- Side plate and main lengthwise beam under a 2000 mm welding table top. Datum: underside of the top, at mid-length.
- Its outer face is flush with the top's long edge.
- Takes clamps in two rows of 40 holes, 16 +0.2/0 mm at 50 mm pitch both ways, the end holes 25 mm from the table's ends. Locking bolts grip 22 mm, including a 12 mm fixture base.
- Behind it, 10 mm end plates butt against its inner face at both ends, and 8 mm ribs at ±200 and ±600 mm.
- Leg plates, 10 mm thick, meet its inner face 90 to 100 mm below the datum.
- Carries half the table's bending: 2.0 kNm at mid-length.
- Square to the top; carries welding current.
- 600 a year.

Locking bolts set the thickness: 22 - 12 = 10 mm. Two rows at 50 mm pitch, each with 25 mm to the nearer edge, make the plate 100 mm high, and its lower edge ends level with the leg plates.

The holes weaken it as a beam. Cut through a column of them, the section modulus is about 12,500 mm³, so 2.0 kNm gives some 160 MPa. S355 carries that with a factor of 2.2; S235 would leave under 1.5.

It is laser cut oversize and welded in. Face, lower edge and holes are then machined in the welded top, because heat would shift holes made earlier. The milled lower edge is the datum for the rest. Countersinks are 1.5 mm in front and 0.5 mm behind. The exposed outer edges are bevelled by 1 mm; the upper one stays sharp to meet the top. The finish is oil, to keep the steel conducting.

CAD program (CadQuery, mm):

```python
"""Long apron. Inner face on z = 0; the edge at y = +50 meets the underside of the top, the brief's datum."""

import cadquery as cq

LENGTH = 2000
PLATE = 10
APRON_H = 100
BORE, PITCH = 16, 50  # the holes of weld table 16
SINK_D = 19  # 1.5 x 45 degrees
BACK_SINK_D = 17  # seats the balls of a locking bolt
EDGE_BREAK = 1
COLUMNS = LENGTH // PITCH
APRON_ROWS = APRON_H // PITCH

front, back = (SINK_D - BORE) / 2, (BACK_SINK_D - BORE) / 2

plate = (
    cq.Workplane("XY")
    .box(LENGTH, APRON_H, PLATE, centered=(True, True, False))
    .faces(">Z")
    .edges("not >Y")
    .chamfer(EDGE_BREAK)
)

# holes countersunk on both sides
plate = (
    plate.faces(">Z")
    .workplane(origin=(0, 0, PLATE))
    .rarray(PITCH, PITCH, COLUMNS, APRON_ROWS)
    .hole(BORE)
)
plate = plate.faces(">Z").edges("%CIRCLE").chamfer(front)
plate = plate.faces("<Z").edges("%CIRCLE").chamfer(back)

result = plate
```
